This link joins a robot arm's shoulder joint to the roll joint above its elbow. Measure from the shoulder axis where it crosses the link's long axis.

The shoulder's output flange is 76 mm across and faces sideways, 30 mm off the long axis, with eight M4 threads and a 3 mm dowel on a 53 mm circle. The fixed shoulder drum beside it is 83 mm across and ends 15.7 mm off that axis. A lip seal 76 mm across and 3 mm wide presses into the link behind the flange, and runs on the shoulder joint's fixed 72 mm nose. At the far end a joint cartridge slides in along the link: seam at 153 mm, 66 mm seat for 11 mm, then a 64.2 mm sealing bore. Its 64 mm body and round board reach 69 mm back from the seam, and it has eight M2.5 side threads 7 mm behind it. A 6 mm wide rubber band covers the side screws, and three M2 screw heads stand 2 mm behind the board.

Cables pass from one joint to the other and are tied beside the flange. A 66 mm snap-in cover closes the outer side. The link must fold past the shoulder to 130° from straight. Peak torque is 107 N m, about the shoulder axis or sideways. Make 1,000 a year, for steamy air.

The link changes from a flat disc beside the shoulder to a round barrel on the long axis, with cables inside. That is a cored shape, so it is gravity die cast in A356 on a sand core, treated to T6, with 3 mm walls.

The disc is about 28 mm thick and starts 0.5 mm from the shoulder's drum. A 4 mm web inside it bolts to the flange, and its 42 mm bore lets the cables through. Two M2 threads on the web's edge hold the cable tie's plate.

The neck narrows to about 44 mm wide and 25 mm deep so that the arm can fold. As a hollow ellipse its section modulus is about 1,680 mm³ the weak way, so 107 N m sideways gives 64 MPa, about a third of this alloy's yield strength.

The barrel is 72 mm across. Behind the seat it is machined 0.8 mm clear of cartridge and board all round, so a core that has shifted cannot foul them. The board's screw heads reach 1.2 mm past that cut, though, and the one at X 23.4, Y 13.5 in the program is only about 0.8 mm from the cast wall, which a shifted core can use up. So a flat 6 mm pocket is milled there from the barrel's mouth, to 2.8 mm behind the board. It clears the head by 0.8 mm at its end and 1.1 mm all round, and leaves about 2.5 mm of wall. The outer face is bored with a recess and an undercut for the cover.

CAD program (CadQuery, mm):

```python
"""Upper arm."""

import math
import cadquery as cq


SEAM = 153  # of the roll joint, from the pitch axis before it
PITCH_BAND = 11.5  # middle of the pitch joint's band, from the roll axis
SLIP = 0.04
EDGE, GAP = 0.3, 0.5
CLEARANCE = {2.5: 2.7, 4: 4.3}
SUNK_HEAD = 2.24
SUNK_BY = 0.1
RING_SCREWS = 8
RING_FIRST = 22.5
LAND = 11
SEAT_END = 15
BARREL_ROOM = 0.8  # machined all round a roll cartridge and its board
HEAD_POCKET = (6, 2.8)  # for the board's screw head nearest the cast wall: diameter, and depth behind the board
BEARING_W = 5
STAR_HUB_L = 6
BOARD_T = 1.6
POST_FIRST = 30  # angle of the first of the board's three screws
DOWEL = 3
DOWEL_ANGLE = 180
TIE_SCREWS = (2.6, 2.1)
GROOVE = 0.5
LIP = 0.7
MOUTH_STOCK = 1.5
CAP_SEAT = 1.5
CAP_RIM = 2
BARB_Z = -1.8
UNDERCUT = 0.8
UNDERCUT_H = 4


class LARGE:
    seat, band_at, band = 76, 7.5, 7
    face, dish, link_pcd, link_screw, link_web = 11, (34, 42), 53, (4, 10), 4


class MEDIUM:
    seat, band_at, band, side_screw = 66, 7, 6, (2.5, 6)
    roller, clamp_t = (30, 55, 10), 3.3
    gear_w, cup = 6.5, 8
    stack, coil, cap_t = 10, 4.5, 4
    post_pcd, post_h, board = 54, 8, 59
    rear = seat - 2
    seal_bore = rear + 0.2
    z_boss = -roller[2] - clamp_t - 0.2
    z_gear = z_boss - cup
    z_cap = z_gear - gear_w
    z_stack = z_cap - cap_t - 1 - coil
    z_brake = z_stack - stack - 1
    z_rear_bearing = z_brake - STAR_HUB_L
    z_back = z_rear_bearing - BEARING_W
    z_board = z_back - post_h


class UPPER_ARM:
    """A swept link hangs on a pitch output and holds a roll cartridge."""
    drum, barrel, back, crown, edge = 41.5, 36, 44.5, 1, 15
    lean, waist, full = (11, 82, 25), (23, 97, 40), 4
    throat, shelf, slope, camber = -18.5, 51, 28, (3, 7)
    scoop, soft, blend, wall, cap = 14, 21, 17, 3, 66
    pitch_frame = cq.Plane(origin=(-PITCH_BAND - LARGE.band_at, 0, 0), xDir=(0, 0, 1), normal=(-1, 0, 0))
    roll_frame = cq.Plane(origin=(0, 0, -SEAM), xDir=(-1, 0, 0), normal=(0, 0, -1))
    lip_end = -LARGE.band_at + LARGE.band / 2 + LIP
    mouth = MOUTH_STOCK - PITCH_BAND - LARGE.band / 2 - LIP - GAP
    z_cap, opening = back - PITCH_BAND - LARGE.band_at - CAP_SEAT, cap - 2 * CAP_RIM
    foot = SEAM - MEDIUM.band_at - MEDIUM.band / 2


k, p, r = UPPER_ARM, LARGE, MEDIUM


def steps(z, *rows):
    """Corners (radius, z) of a stepped face that runs down from z; a row is (diameter, z at its end), or a cone (diameter, z, diameter there)."""
    corners = []
    for d, end, *cone in rows:
        corners += [c for c in ((d / 2, z), ((cone or [d])[0] / 2, end)) if c not in corners]
        z = end
    return corners


def spin(corners, frame):
    """A turned solid: the corners, closed to the frame's Z axis."""
    profile = [(0, corners[0][1]), *corners, (0, corners[-1][1])]
    return cq.Workplane("XZ").polyline(profile).close().revolve(360, (0, 0, 0), (0, 1, 0)).val().moved(frame.location)


def ease(t):
    t = min(max(t, 0), 1)
    return t * t * (3 - 2 * t)


def joined(a, b, size):
    """Two bodies, given by their distances, joined with a fillet of that size."""
    return min(a, b) - (max(size - abs(a - b), 0) ** 3 / (6 * size * size) if size > 0.01 else 0)


def trimmed(a, b, size):
    """What two bodies share, with the edge rounded."""
    return -joined(-a, -b, size)


def outside_skin(x, y, z):
    """How far a point lies outside a link: the neck is scooped, filleted to the drum, and both are closed by the crowned back."""
    lean, slim = k.lean[0] * ease((z + k.lean[1]) / (k.lean[1] - k.lean[2])), ease((z + k.waist[1]) / (k.waist[1] - k.waist[2]))
    deep, wide, n = k.barrel + lean / 2, k.barrel + (k.waist[0] - k.barrel) * slim, 2 + (k.full - 2) * slim
    u, v = abs(x + lean / 2) / deep, max(abs(y) / wide, 1e-6)
    size = (u ** n + v ** n) ** (1 / n)
    neck = (size - 1) * size ** (n - 1) / math.hypot(u ** (n - 1) / deep, v ** (n - 1) / wide)
    across, slope = (y / k.barrel) ** 2, math.radians(k.slope)
    shelf = (z + k.shelf + k.camber[1] * across) * math.cos(slope) + (x - k.throat) * math.sin(slope)
    neck = trimmed(trimmed(neck, joined(x - k.throat + k.camber[0] * across, shelf, k.scoop), k.soft), z, 10)
    radius = math.hypot(y, z)
    both = joined(radius - k.drum, neck, k.blend * ease(4 * (k.mouth - x) / k.drum))
    return trimmed(both, k.crown * ease(radius / k.drum / 1.5) - k.back - x, k.edge * ease((z + k.lean[1]) / (k.lean[1] - k.drum / 2)))


def on_skin(start, way):
    """Where a line from inside a link leaves it."""
    (x, y, z), (u, v, w) = start.toTuple(), way.toTuple()
    gap = lambda t: outside_skin(x + t * u, y + t * v, z + t * w)
    low = high = 0
    a = b = gap(0)
    while b < 0:
        low, high = high, high + max(-0.8 * b, 0.3)
        a, b = b, gap(high)
    return start + way * (high - b * (high - low) / (b - a))


def section_lines(count=84, fine=600):
    """Back and throat point of each section: they fan from the drum's mouth round the throat, then run level down the barrel."""
    top = (k.drum + k.shelf + (k.mouth - k.throat) * math.tan(math.radians(k.slope))) / 2
    middle, lines = cq.Vector(k.mouth, 0, 0), []
    for i in range(fine + 1):
        turn = math.pi / 2 * (1 - (1 - min(i / fine / 0.6, 1)) ** 2)
        pivot = cq.Vector(k.mouth, 0, -top - (k.foot - top) * (max(i / fine - 0.3, 0) / 0.7) ** 3)
        way = cq.Vector(-math.sin(turn), 0, math.cos(turn))
        start = pivot + way * (middle - pivot).dot(way)
        lines.append((on_skin(start, way), on_skin(start, way * -1)))
        middle = (lines[-1][0] + lines[-1][1]) * 0.5
    run = [0]
    for a, b in zip(lines, lines[1:]):
        back = (a[0] - b[0]).Length * (1 + 1.5 * ease(a[0].z / k.drum / 2 + 0.5))
        run.append(run[-1] + math.hypot(back, 1.3 * (a[1] - b[1]).Length))
    sections = []
    for j in range(count):
        length = run[-1] * j / (count - 1)
        i = next((i for i in range(1, fine) if run[i] > length), fine)
        part = (length - run[i - 1]) / (run[i] - run[i - 1])
        sections.append([a + (b - a) * part for a, b in zip(lines[i - 1], lines[i])])
    return sections


def lofted(halves):
    rows = [half + [cq.Vector(q.x, -q.y, q.z) for q in half[::-1]] for half in halves]
    skin = cq.Face.makeSplineApprox([row[5:] + row[:6] for row in rows], tol=0.1, minDeg=3, maxDeg=3)
    rims = [e for e in skin.Edges() if (e.startPoint() - e.endPoint()).Length < 0.001]
    ends = [cq.Face.makeFromWires(cq.Wire.assembleEdges([e])) for e in rims]
    return cq.Workplane(obj=cq.Solid.makeSolid(cq.Shell.makeShell([skin, *ends])))


def hull(count=36):
    """A link's outer body and the room inside it, each one loft through the same sections."""
    outer, inner, lines = [], [], section_lines()
    turns = [math.pi * (i + 0.5) / count for i in range(count)]
    for j, (back, throat) in enumerate(lines):
        middle = (back + throat) * 0.5
        outer.append([on_skin(middle, ((back - middle) * math.cos(t) + cq.Vector(0, 0.9 * k.drum * math.sin(t), 0)).normalized()) for t in turns])
        row = []
        for q in outer[-1]:
            x, y, z = q.toTuple()
            n = cq.Vector(*(outside_skin(x + u, y + v, z + w) - outside_skin(x - u, y - v, z - w)
                            for u, v, w in ((1, 0, 0), (0, 1, 0), (0, 0, 1)))).normalized()
            row.append(q - cq.Vector(n.x * (j > 0), n.y, n.z * (j < len(lines) - 1)) * k.wall)
        inner.append(row)
    return lofted(outer), lofted(inner)


body, inside = hull()
web_top = p.face + p.link_web

# The cored room ends at the ledge and the web
room = (
    inside
    .cut(spin(steps(web_top, (2 * k.drum - 4, web_top - 2, 2 * k.drum), (2 * k.drum, -p.band_at)), k.pitch_frame))
    .cut(spin([(k.barrel + 2, 0), (k.barrel + 2, -SEAT_END - 7), (r.rear / 2 - 0.3, 0.6 - SEAT_END)], k.roll_frame))
    .solids().sort(lambda s: s.Volume())[-1]
)

# The end of the link round the cartridge, with the groove of its band
rim = steps(-GAP / 2, (2 * k.barrel, r.band / 2 - r.band_at), (2 * (k.barrel - GROOVE), -r.band / 2 - r.band_at))
cartridge_seat = steps(-GAP / 2, (r.seat + 2 * EDGE, -GAP / 2 - EDGE, r.seat), (r.seat, -LAND),
                       (r.seal_bore + 2 * EDGE, -LAND - EDGE, r.seal_bore), (r.seal_bore, -SEAT_END - 0.5))
lip = k.lip_end + GAP
output_seat = steps(web_top, (p.dish[1], p.face), (p.seat, lip + EDGE), (p.seat, lip, p.seat + 2 * EDGE))

# Behind its seat, the barrel is cut clear of the cartridge's body and board, wherever the sand core lay
board_back = r.z_board - BOARD_T
barrel_room = steps(-SEAT_END, (r.rear + 2 * BARREL_ROOM, r.z_back - BARREL_ROOM), (r.board + 2 * BARREL_ROOM, board_back - BARREL_ROOM))
head = math.radians(POST_FIRST + 120)  # the screw under the throat
head_pocket = (
    cq.Workplane(k.roll_frame).workplane(offset=board_back)
    .moveTo(r.post_pcd / 2 * math.cos(head), r.post_pcd / 2 * math.sin(head))
    .circle(HEAD_POCKET[0] / 2).extrude(-HEAD_POCKET[1])
)
cap_seat = steps(k.z_cap + 3, (k.cap + 0.4, k.z_cap), (k.opening + 2 * EDGE, k.z_cap - EDGE, k.opening), (k.opening, k.z_cap + BARB_Z),
                 (k.opening + 2 * UNDERCUT, k.z_cap + BARB_Z - UNDERCUT_H))

link = (
    body
    .union(spin(rim, k.roll_frame))
    .cut(spin(steps(lip, (2 * k.drum + 3, -p.band_at)), k.pitch_frame))
    .cut(spin(cartridge_seat, k.roll_frame))
    .cut(spin(output_seat, k.pitch_frame))
    .cut(room)
    .cut(spin(barrel_room, k.roll_frame))
    .cut(head_pocket)
    .cut(spin(cap_seat, k.pitch_frame))
)

# Countersunk holes in the groove of the band
d, sink = CLEARANCE[r.side_screw[0]], round(SUNK_HEAD * r.side_screw[0] + 2 * SUNK_BY, 2)
depth = k.barrel - r.seat / 2 + 0.5
side_hole = (
    cq.Workplane("XZ", origin=(0, 0, -r.band_at))
    .polyline([(0.02, 0), (0.02, sink / 2 + 0.02), ((d - sink) / 2, d / 2), (-depth, d / 2), (-depth, 0)]).close()
    .revolve(360, (0, 0, 0), (1, 0, 0)).val()
)
band_holes = (
    cq.Workplane(k.roll_frame)
    .polarArray(k.barrel - GROOVE, 0, 360, RING_SCREWS)
    .eachpoint(lambda at: side_hole.moved(at), True)
)

# Holes through the web: link screws, dowel, and tie screws on the edge of the web's bore
web = cq.Workplane(k.pitch_frame).workplane(offset=web_top + 0.2)
through = -p.link_web - 0.7
link_holes = web.polarArray(p.link_pcd / 2, RING_FIRST, 360, RING_SCREWS).circle(CLEARANCE[p.link_screw[0]] / 2).extrude(through)
dowel_hole = web.polarArray(p.link_pcd / 2, DOWEL_ANGLE, 360, 1).circle((DOWEL + SLIP) / 2).extrude(through)
tie_holes = (
    web.pushPoints([(p.dish[1] / 2 + TIE_SCREWS[0], side * TIE_SCREWS[1]) for side in (-1, 1)])
    .circle(2 / 2).extrude(through)
)

result = link.cut(band_holes).cut(link_holes).cut(dowel_hole).cut(tie_holes)
```
